- Carries the chain drive on top of a palletizer's column, and comes off with it as one unit.
- Datum: column axis; x points to the back, y along the sprocket shaft.
- Below: a flat head plate, x -184 to 127, y ±127, with M12 threads at x -155 and 60, y ±45.
- Shaft: x -83, in two pillow blocks with 167 x 48 mm feet at y ±85. Their M14 bolts stand at x -146.5 and -19.5.
- Sprocket: 209 mm across, at y 0, its axis 47.6 mm above this part. Its chain, 41 mm wide, hangs at x -183 and 17.
- A lug, 50.8 x 25.4 mm, stands at x 87, y 184. It takes 2.4 kN up or down, acting at y 209.
- A chain keeper, 44 mm wide, stands at x 28 to 54.
- The gearbox begins at y 215.
- Chain pull: 2.2 kN, steady.
- 60 a year.

Everything at the head needs one flat seat, with a gap where the sprocket sinks through it. I use 15.88 mm S235 plate, laser-cut, then drilled and tapped.

The main field, x -172 to 80 and y ±112, just covers the bearing feet. A 52 mm slot, open at the front and ending at x 37, clears the chain by about 5 mm a side. Four M14 threads hold the bearings, and four 13.5 mm holes take the M12 screws.

The lug stands beyond the head plate, so the outline grows an ear to y 203, short of the gearbox. It is 74 mm wide at its end and free from y 127 on, where its sloping flank has widened it to 116 mm. Pushed down with 2.4 kN, it bends there with 2,400 x 82 = 197 N m on 4,860 mm³, or 41 MPa; a 12.7 mm plate would see 63 MPa. The ear's corners have 4 mm radii.

The model, in CadQuery:

```python
"""Drive plate."""

import cadquery as cq

COLUMN = 254
CHAIN_SLOT, CHAIN_SLOT_END = 52, 37
SPROCKET_X = -83
DRIVE_T, DRIVE_FRONT, DRIVE_BACK, DRIVE_SIDE = 15.88, -172, 80, 112
DRIVE_SCREWS = [(x, y) for x in (-155, 60) for y in (-45, 45)]
PILLOW_BOLTS = 127
PILLOW_Y = 85
GEARBOX_Y = 280
GEARBOX_W = 130
TORQUE_T = 12.7
TORQUE_ARM = 170
MOUNT_CORE_L = 24
TORQUE_X, TORQUE_Y = SPROCKET_X + TORQUE_ARM, GEARBOX_Y - (GEARBOX_W + TORQUE_T + MOUNT_CORE_L) / 2
EAR_W, EAR_OVER, EAR_ROOT = 74, 6, 50  # the drive plate's ear under the torque lug
CLEAR = {3: 3.4, 4: 4.5, 5: 5.5, 6: 6.6, 8: 9, 10: 11, 12: 13.5, 16: 17.5}

DRIVE_PLATE_THREADS = [(SPROCKET_X + i * PILLOW_BOLTS / 2, j * PILLOW_Y) for i in (-1, 1) for j in (-1, 1)]


def chain_slot():
    return (
        cq.Workplane("XY")
        .center(CHAIN_SLOT_END - COLUMN, 0)
        .rect(2 * COLUMN, CHAIN_SLOT)
        .extrude(DRIVE_T)
        .edges("|Z")
        .fillet(10)
    )


inner, outer, end = TORQUE_X - EAR_W / 2, TORQUE_X + EAR_W / 2, TORQUE_Y + EAR_OVER
outline = [
    (DRIVE_FRONT, -DRIVE_SIDE),
    (DRIVE_BACK, -DRIVE_SIDE),
    (DRIVE_BACK, DRIVE_SIDE - EAR_ROOT),
    (outer, DRIVE_SIDE),
    (outer, end),
    (inner, end),
    (inner - EAR_ROOT, DRIVE_SIDE),
    (DRIVE_FRONT, DRIVE_SIDE),
]

plate = (
    cq.Workplane("XY")
    .polyline(outline)
    .close()
    .extrude(DRIVE_T)
    .edges("|Z")
    .fillet(4)
    .cut(chain_slot())
)
plate = (
    plate.faces(">Z")
    .workplane(origin=(0, 0, DRIVE_T))
    .pushPoints(DRIVE_SCREWS)
    .hole(CLEAR[12])
    .faces(">Z")
    .workplane(origin=(0, 0, DRIVE_T))
    .pushPoints(DRIVE_PLATE_THREADS)
    .hole(14)
)

result = plate
```
